There is unused room under the lifting termination of our underwater vehicle, and we want buoyancy in it. It is a round well of 320 mm radius in the foam on top of the frame. Origin: the well's axis at its floor, x aft, y to starboard.

An aluminium lug, 40 mm thick, stands across the middle along x and splits the well in two. The termination's underside is at z = 215. The tether's core, 20 mm thick, comes down on the port side at x = −200, y = −169, and goes on through the foam below. The piece is lowered from above and bonded to the floor.

It must stand 302 bar of sea water for years. One piece on each side of the lug makes 12 a year.

The lug divides the well, so each side gets its own block: a half disc of 319 mm radius, with 1 mm to spare in the well and its straight side 6 mm off the lug. Its height of 210 mm ends 5 mm under the termination.

Syntactic foam of 400 kg/m³ bears the depth. A block has about 0.03 m³ and lifts some 18 kg beyond its own 12.

For the tether's core there is a 60 mm hole, wide enough to thread the core through by hand. It leaves 27 mm of foam to the rim. Only the port side needs it, but I put it in both: turned over about the fore-and-aft line, one shape then fits either side. That costs 0.6 litres of foam and saves a second part.

The outline is routed half from each face of a sawn block.

The model, in FreeCAD:

```python
"""Well float, as it lies on the starboard side.

Here the well's axis is at x = 1310, and z = 0 is the block's mid-height, 105 above the well's floor.
"""

import FreeCAD as App
import Part
from FreeCAD import Vector

length = 2700
half_width = 800
upper_z1 = 1530
roof_z = 1950
lift_x = 1310
post_y = 265
girder_t = 15
lug_t = 40
lift_box = (60, 120, 8)
lift_well_r = 320
foam_h = (roof_z - upper_z1) / 2
foam_gap = 6
keel_y = (lug_t / 2 + lift_box[0] + foam_gap, post_y - girder_t / 2 - foam_gap)
tether_way = (1110, sum(keel_y) / 2, 60)

block = Part.makeCylinder(lift_well_r - 1, foam_h, Vector(lift_x, 0, -foam_h / 2))
inboard = Part.makeBox(length, half_width + lug_t / 2 + foam_gap, 2 * foam_h, Vector(0, -half_width, -foam_h))
block = block.cut(inboard)
tether_hole = Part.makeCylinder(tether_way[2] / 2, foam_h, Vector(*tether_way[:2], -foam_h / 2))
block = block.cut(tether_hole)

result = block
Part.show(result)
```
